Please design the fixed internal gear of a planetary stage. It slips into an aluminium barrel with a 48 mm bore and rests on a step that is open to 45.5 mm. From that step, a shim of 42 × 45 mm presses on its other end at 6.4 mm.

Three planets run in it on a 24 mm circle. Each has 48 teeth of module 0.4, 20°, shifted -0.3, 6 mm wide and 19.76 mm across the tips. Their meshing sun has 12 teeth and the overall reduction is 10:1.

Two 2 mm pins lie half in the barrel's wall, on a 48.4 mm circle at 45° and 225°, and stop the gear from turning.

The peak reaction is 6.3 N m: 97 N at each mesh, 130 N at each pin. It works in grease, in both directions, and must stay round. Volume is 10,000 a year.

A 10:1 ratio with a 12-tooth sun asks for 108 teeth. Their roots reach 43.96 mm, and inside the 48 mm bore that leaves a rim of 2.0 mm.

So thin a ring would warp if it were quenched after cutting. I use 42CrMo4 tube already at 30 HRC, turn it, mill the grooves and broach the teeth to size. The internal mesh spreads its 97 N over closely matching curves, so this hardness is enough.

The outside is 47.98 mm, a slip fit that retaining compound can fill. Two grooves 2.1 mm wide take the pins. They leave about 1.2 mm above the tooth roots, the thinnest section.

The gear is 6.4 mm wide, 0.4 mm more than the planets, and fills the space between step and shim, so it also passes the clamping force. Lead-ins at both ends of the bore let the planets slide in.

The model, in CadQuery:

```python
"""Ring gear."""

from math import acos, cos, degrees, pi, radians, sin, tan
import cadquery as cq

EDGE = 0.3  # outer edges; the blank's bore is also this much under the tip circle, until the teeth are cut
BOND_PLAY = 0.02  # in the barrel's H7 bore; retaining compound holds the gear when the aluminium warms
DOWEL_SLIP = 2.1
MODULE, PRESSURE_ANGLE, SHIFT = 0.4, 20, 0.3
RING_BACKLASH = 0.02  # off each tooth of this gear
RING_TEETH = 108
RING_BORE = MODULE * (RING_TEETH - 2 - 2 * SHIFT)
RING_OD = 48
RING_W = 6.4
RING_KEY_PCD = 48.4
RING_KEY_ANGLE = 45
RING_LEAD = 0.5


def polar(radius, angle):
    return radius * cos(radians(angle)), radius * sin(radians(angle))


def ring_teeth_outline():
    """Involute tooth spaces, the first half a pitch from +x."""
    alpha, pitch_r = radians(PRESSURE_ANGLE), MODULE * RING_TEETH / 2
    base_r, tip_r, root_r = pitch_r * cos(alpha), pitch_r + MODULE * (1.25 - SHIFT), pitch_r - MODULE * (1 + SHIFT)
    thickness = MODULE * (pi / 2 - 2 * SHIFT * tan(alpha)) + RING_BACKLASH

    def half(radius):
        roll = acos(base_r / radius)
        return degrees(thickness / 2 / pitch_r + tan(alpha) - alpha - tan(roll) + roll)

    step = 360 / RING_TEETH
    radii = [root_r + (tip_r - root_r) * (k / 4) ** 1.5 for k in range(5)]
    outline = cq.Workplane("XY").moveTo(*polar(root_r, step / 2 - half(root_r)))
    for k in range(RING_TEETH):
        at = (k + 0.5) * step
        outline = (
            outline
            .spline([polar(r, at - half(r)) for r in radii[1:]], includeCurrent=True)
            .threePointArc(polar(tip_r, at), polar(tip_r, at + half(tip_r)))
            .spline([polar(r, at + half(r)) for r in radii[-2::-1]], includeCurrent=True)
            .threePointArc(polar(root_r, at + step / 2), polar(root_r, at + step - half(root_r)))
        )
    return outline.close()


def radial_slots(diameter, first, count, width, length=10):
    """Round-ended slots that run outward from a circle."""
    return (
        cq.Workplane("XY")
        .polarArray((diameter + length) / 2, first, 360, count)
        .slot2D(length + width, width)
    )


blank = (
    cq.Workplane("XY")
    .circle((RING_OD - BOND_PLAY) / 2)
    .circle((RING_BORE - EDGE) / 2)
    .extrude(RING_W)
    .edges(cq.selectors.RadiusNthSelector(0))
    .chamfer(RING_LEAD)
    .edges(cq.selectors.RadiusNthSelector(-1))
    .chamfer(EDGE)
)

result = (
    blank
    .cut(radial_slots(RING_KEY_PCD, RING_KEY_ANGLE, 2, DOWEL_SLIP).extrude(RING_W))
    .cut(ring_teeth_outline().extrude(RING_W, combine=False))
)
```
